The frame of a firefighting drone is two flat plates, 64 mm apart, and this part closes one long side between them and holds them at that distance. M4 screws come through both plates at 0, ±120 and ±212 mm from the middle of the side, on a line 6 mm inside the plates' edge, and reach up to 9 mm into the part. There is 470 mm of straight edge to use, and a cable grommet begins about 24 mm in from it. Nearer still are the heads of M5 screws on the bottom plate, 2.75 mm high, at ±145 and ±195 mm from the middle; they begin 10.2 mm in from the edge. Past each end of the straight edge the plates' corners are cut off at 40° to the side, and a solid block stands between the plates there, square to the cut; 10 mm in from the side's edge, it begins 244.3 mm from the middle. In flight the part carries up to 650 N of vertical shear from one end to the other. It must keep out blown spray and weigh little; 120 are needed a year.

A wall that must be closed, light and tapped along both edges suits milling from 6061 plate; folded sheet would need flanges and nuts. It is 487 mm long and 8 mm thick, so an M4 thread has 2 mm of metal on either side. Its inner face then lies 10 mm in from the plates' edge and clears the heads of the M5 screws by only 0.2 mm, so it can't grow thicker inward.

Six pockets, 6 mm deep, leave a 2 mm skin. The skin keeps spray out and works as a shear web: 650 N over 2 × 64 mm is only 5 MPa. Diagonal ribs between the pockets stiffen it.

The length keeps spray out at the ends: a wall of 452 mm would stop 14 mm short of the corner block at each end and leave a slot 64 mm high. At 487 mm there is 0.6 mm left at each block, which a bead of sealant shuts. Square ends of that length would stand over 3 mm out of the plates' cut corners, so the wall's outer corners are cut back to lie just inside them.

The rails along both edges stay solid for 15 mm. The threads are 10.5 mm deep for screws that reach 9 mm, and their core holes end at 11.9 mm, so they never break into a pocket.

The model, in build123d:

```python
"""Side wall; origin in the middle of its outer, pocketed face, which stands 2 mm inside the plates' edge; x runs along the wall, z up."""

from build123d import *

FRAME_H = 64
PITCH = {3: 0.5, 4: 0.7, 5: 0.8, 6: 1, 8: 1.25}  # ISO metric coarse
WALL_T, WALL_SKIN, WALL_RAIL, WALL_RIB = 8, 2, 15, 4
SIDE_WALL_HALF = 243.5  # leaves 0.6 at each corner block, for sealant
SIDE_WALL_BEVEL = (6.5, 5.5)  # cuts the outer corners back inside the plates' edge: along the wall, and into its thickness
SIDE_WALL_SCREWS = (-212, -120, 0, 120, 212)
RIB_PITCH, RIB_LEAN = 76, 40  # diagonal ribs of the walls, and how far each leans over its height
HANGING = (Align.CENTER, Align.CENTER, Align.MAX)
FLIP = Rot(180, 0, 0)


def outline(corners, plane=Plane.XY):
    """A face through corners (u, v) or (u, v, radius)."""
    if sum(a[0] * b[1] - b[0] * a[1] for a, b in zip(corners, [*corners[1:], corners[0]])) < 0:
        corners = corners[::-1]
    with BuildSketch() as face:
        Polygon(*[c[:2] for c in corners], align=None)
        for u, v, radius in (c for c in corners if len(c) > 2):
            fillet(face.vertices().sort_by_distance((u, v, 0))[0], radius)
    return plane * face.sketch


def mirrored(half):
    """Corners of one half, followed by their mirror images across u = 0."""
    return [*half, *[(-c[0], *c[1:]) for c in half[::-1]]]


def drill(places, d, depth):
    """Holes that go down the z of each place."""
    with Locations(*places):
        Cylinder(d / 2, depth, align=HANGING, mode=Mode.SUBTRACT)


def tap(places, d, depth):
    """Blind threads, with the core hole running on below them."""
    drill(places, d, depth)
    drill(places, d - PITCH[d], depth + 2 * PITCH[d])


half = SIDE_WALL_HALF
bevel, deep = SIDE_WALL_BEVEL
screws = SIDE_WALL_SCREWS
ribs = 5

top = FRAME_H / 2 - WALL_RAIL
end = half - bevel - 8
ribs = [(k - (ribs - 1) / 2) * RIB_PITCH for k in range(ribs)]
edges = [(-end, 0), *[(x, RIB_LEAN / 2) for x in ribs], (end, 0)]
with BuildPart() as wall:
    extrude(outline(mirrored([(half, -WALL_T), (half, -deep), (half - bevel, 0)])), FRAME_H / 2, both=True)
    for (a, lean_a), (b, lean_b) in zip(edges, edges[1:]):
        a, b = a + WALL_RIB / 2, b - WALL_RIB / 2
        extrude(outline([(a - lean_a, -top, 4.5), (b - lean_b, -top, 4.5), (b + lean_b, top, 4.5), (a + lean_a, top, 4.5)], Plane.XZ), WALL_T - WALL_SKIN, mode=Mode.SUBTRACT)
    tap([Pos(x, -WALL_T / 2, 0) * turn * Pos(0, 0, FRAME_H / 2) for x in screws for turn in (Rot(), FLIP)], 4, 10.5)

result = wall.part
```
